- Purpose: holds the microphone of a talking toy behind its chest wall. It should hear the child rather than the loudspeaker in the same body, or knocks on the shell.
- Datum: floor of the pocket in the shell, on the axis of the sound hole.
- Pocket: round, 4.2 mm deep, 8.2 mm across at its open back, narrowing by 0.7 degrees a side.
- Sound hole: 1.6 mm through the wall, opening to 4 mm at the pocket's floor.
- Microphone: a capsule 6 mm across and 2.7 mm thick, with two wires from its back 2 mm apart.
- It is pushed in by hand from behind and must stay put when the toy falls.
- Indoors; 100,000 a year.

Sound may reach the capsule only through the chest hole, so the holder has to seal as well as cushion. Silicone does both, and it stretches enough to mould and fit undercuts.

The boot is a cup 8.1 mm across and as deep as its pocket. Two beads, 0.25 mm high, press into the pocket's wall; they seal it and grip, while the plain wall between them goes in easily.

Inside, the bore is 5.7 mm, so the 6 mm capsule stretches it by 5% and sits tight. In front, a 0.9 mm floor with a 4 mm port keeps the capsule off the shell and matches the mouth of the sound hole. At the back, a lip 0.6 mm thick closes to 5.3 mm behind the capsule and leaves the wires free.

It is pressed in a shut mould, and no screw or glue is needed.

CAD program (build123d, mm):

```python
"""Microphone boot. Two beads grip the pocket; the bore is stretched 5% over the capsule, and a lip closes behind it."""

from build123d import *

MIC_PORT_D = 4
MIC_D = 6
MIC_H = 2.7
BOOT_D, BOOT_H, BOOT_FLOOR, BOOT_BEAD = 8.2, 4.2, 0.9, 0.25


def turned(curve=(), corners=(), arc=360, start=90):
    """A solid turned about Z: a smooth curve, closed by straight lines through the corners."""
    with BuildPart() as form:
        with BuildSketch(Plane.XZ.rotated((0, 0, start))):
            with BuildLine():
                if curve:
                    Spline(*curve)
                    Polyline(curve[-1], *corners, curve[0])
                else:
                    Polyline(*corners, close=True)
            make_face()
        revolve(axis=Axis.Z, revolution_arc=arc)
    return form.part


r, seat, back = BOOT_D / 2 - 0.05, 0.95 * MIC_D / 2, BOOT_FLOOR + MIC_H
beads = [point for z in (1.2, 3) for point in ((r, z - 0.6), (r + BOOT_BEAD, z), (r, z + 0.6))]
with BuildPart() as part:
    add(turned(corners=[(MIC_PORT_D / 2, 0), (r, 0), *beads, (r, BOOT_H), (seat - 0.2, BOOT_H), (seat - 0.2, back), (seat, back), (seat, BOOT_FLOOR), (MIC_PORT_D / 2, BOOT_FLOOR)]))

result = part.part
```
